Where the lead leaves a waterproof servo, something must seal it to the plastic cover and keep it from kinking at the edge. That is this part; 60,000 a year.

Datum: the cover's outer wall face (X = 0, inward positive) and its underside (Z = 0).
- The wall is 1.55 mm thick, with a notch open at the top: floor at Z = 1.1 mm, rim at Z = 5, 5.4 mm wide at the floor, sides leaning out 1 degree.
- A metal case closes the rim. Its O-ring runs across the notch at X = 0.8, in a groove 0.75 wide and 0.47 deep that must continue over this part.
- The lead is three 1.3 mm wires side by side, touching, centred at Z = 2.55. It is clamped further in, so it brings no pull here.
- Room: 4 mm outside the wall, 9 mm wide; 4 mm inside it, 9.3 mm wide between two screw posts. The cover's floor there is level with the notch's, at Z = 1.1, and meets the wall in a 0.3 mm radius.

It meets mud, hosing and constant small bending. Sealant may be used at assembly.

It has to seal on two surfaces, the notch and the wires, and bend with the lead. That asks for rubber: nitrile, compression-moulded.

The neck is 1.65 mm long between two flanges, so it drops over the 1.55 mm wall. It is 0.05 mm smaller than the notch on each side and goes in easily. The sealing is left to a bead 0.5 mm wide that stands 0.2 mm beyond the notch's floor and sides. The bead lies at X = 0.8, right under the O-ring, so the two seals meet. The ring's groove is carried across the neck's top, which is flush with the rim.

The wires pass through three 1.1 mm holes, a squeeze of 15% on each, joined by slits 0.4 mm high because the wires touch.

Outside, a flange 1.2 mm thick and then a smaller sleeve 1.7 mm long step the stiffness down toward the free lead. Together they stand out 2.9 mm.

CAD program (FreeCAD, mm):

```python
"""Grommet. X = 0 is the middle of the case here, so the wall's outer face, the brief's X = 0, lies at X = -20; Z is as in the brief."""

from math import radians, tan
import FreeCAD as App
import Part
from FreeCAD import Vector

LENGTH = 40
WIDTH = 20
CASE_Z = 5
DRAFT = 1
INSIDE_R = 0.3
WALL = 1
TRAY_R = 8.45
BOTTOM_T = 1.1
SEAL_INSET = 0.8
GROOVE_W = 0.75
GROOVE_DEPTH = 0.47
WIRE_D = 1.3
LEAD_Z = 2.55
FLANGE_W, FLANGE_H, FLANGE_T = 8, 3.9, 1.2
SLEEVE_W, SLEEVE_H, SLEEVE_L = 5.7, 2.9, 1.7
LEAD_NOTCH_W, NECK_PLAY, NECK_BEAD_W, NECK_SQUEEZE = 5.4, 0.05, 0.5, 0.2
WIRE_HOLE_D, WEB_T = 1.1, 0.4  # the grommet's holes are squeezed 15%


def rounded_block(x, length, width, height, radius):
    """A block along X from x, centred on the lead, with its long edges rounded."""
    block = Part.makeBox(length, width, height, Vector(x, -width / 2, LEAD_Z - height / 2))
    return block.makeFillet(radius, [e for e in block.Edges if abs(e.CenterOfMass.x - x - length / 2) < 0.01])


def notch_section(x, grow):
    """The bottom cover's notch, grown at its floor and sides."""
    half, lean = LEAD_NOTCH_W / 2 + grow, (CASE_Z - BOTTOM_T) * tan(radians(DRAFT))
    points = [(-half, BOTTOM_T - grow), (half, BOTTOM_T - grow), (half + lean, CASE_Z), (-half - lean, CASE_Z)]
    return Part.Face(Part.makePolygon([Vector(x, y, z) for y, z in points + points[:1]]))


def lead_channel():
    """Three holes and the webs between them, all smaller than the flat lead, which they seal and grip."""
    start, length = -LENGTH / 2 - 5, 10
    holes = [
        Part.makeCylinder(WIRE_HOLE_D / 2, length, Vector(start, y, LEAD_Z), Vector(1, 0, 0))
        for y in (-WIRE_D, 0, WIRE_D)
    ]
    web = Part.makeBox(length, 2 * WIRE_D, WEB_T, Vector(start, -WIRE_D, LEAD_Z - WEB_T / 2))
    return web.multiFuse(holes).removeSplitter()


outside, inside = -LENGTH / 2, -LENGTH / 2 + WIDTH / 2 - TRAY_R + 0.1

# Stepped sleeve outside
flange = rounded_block(outside - FLANGE_T, FLANGE_T, FLANGE_W, FLANGE_H, 0.4)
sleeve_end = outside - FLANGE_T - SLEEVE_L
sleeve = rounded_block(sleeve_end, SLEEVE_L, SLEEVE_W, SLEEVE_H, 0.4)
sleeve = sleeve.makeFillet(0.2, [e for e in sleeve.Edges if abs(e.CenterOfMass.x - sleeve_end) < 0.01])

# Flange behind the wall, and the neck: flush with the rim, with a sealing bead that runs up to the case seal
inner_flange = Part.makeBox(WALL, FLANGE_W, CASE_Z - BOTTOM_T, Vector(inside, -FLANGE_W / 2, BOTTOM_T))
inner_flange = inner_flange.makeFillet(INSIDE_R, [
    e for e in inner_flange.Edges
    if abs(e.CenterOfMass.x - inside) < 0.01 and abs(e.CenterOfMass.z - BOTTOM_T) < 0.01
])
neck = notch_section(outside, -NECK_PLAY).extrude(Vector(inside - outside, 0, 0))
bead = notch_section(outside + SEAL_INSET - NECK_BEAD_W / 2, NECK_SQUEEZE).extrude(Vector(NECK_BEAD_W, 0, 0))
grommet = flange.multiFuse([sleeve, inner_flange, neck, bead]).removeSplitter()

# The case seal's groove runs straight across the neck
seal_groove = Part.makeBox(
    GROOVE_W, WIDTH / 2, 2 * GROOVE_DEPTH,
    Vector(outside + SEAL_INSET - GROOVE_W / 2, -WIDTH / 4, CASE_Z - GROOVE_DEPTH),
)
grommet = grommet.cut(seal_groove).cut(lead_channel()).removeSplitter()

result = grommet
Part.show(result)
```
